Grass is cut by three loose blades under a disc that turns at 2,700 rpm, and 60,000 of them are needed a year. Measured from the disc's axis, each blade swings on a 6 mm shoulder at a radius of 76 mm, in a gap 1 mm high between the disc's flat underside and a screw head 10 mm across; its outermost corner must sweep a circle 203 mm in diameter, inside a guard of 104.5 mm radius. It has to fly out by itself, fold back when it strikes a stone or root, stay sharp in wet grass, and be replaced by the owner.

A light blade does least harm when it strikes, so this one is a plain strip of 35 × 18 × 0.6 mm and weighs 2.5 g. At 2,700 rpm it pulls outward with 0.0025 kg × 283² × 0.084 m = 17 N. That holds it out, and gives only 3 MPa beside the hole.

The hole is 6.4 mm, loose on the shoulder, and 0.6 mm of steel in a 1 mm gap leaves 0.4 mm, so the blade folds freely. It reaches 25.1 mm beyond the pivot, which puts its corners on the 203 mm circle.

Both long edges are ground at 20 degrees from above, so it cuts whichever way the disc turns, and the flat face lies toward the lawn. Spring steel keeps the edge. The blanks are punched from strip that is already hardened, so thin parts don't warp in a furnace, and only the edges are ground afterwards.

The model, in build123d:

```python
"""Blade. About its hole; both long edges are ground from above."""

import math
from build123d import *

CUT_WIDTH = 203
BLADE_R = 76
BLADE_SIZE = (35, 18, 0.6)
BLADE_HOLE = 6.4
BLADE_BEVEL = 20
BLADE_REACH = math.floor(10 * math.sqrt((CUT_WIDTH / 2) ** 2 - (BLADE_SIZE[1] / 2) ** 2)) / 10 - BLADE_R

length, width, thick = BLADE_SIZE
bevel = thick / math.tan(math.radians(BLADE_BEVEL))
with BuildPart() as blade:
    with BuildSketch(Plane.YZ.offset(BLADE_REACH - length)):
        Polygon((-width / 2, 0), (width / 2, 0), (width / 2 - bevel, thick), (bevel - width / 2, thick), align=None)
    extrude(amount=length)
    Cylinder(BLADE_HOLE / 2, 4, mode=Mode.SUBTRACT)

result = blade.part
```
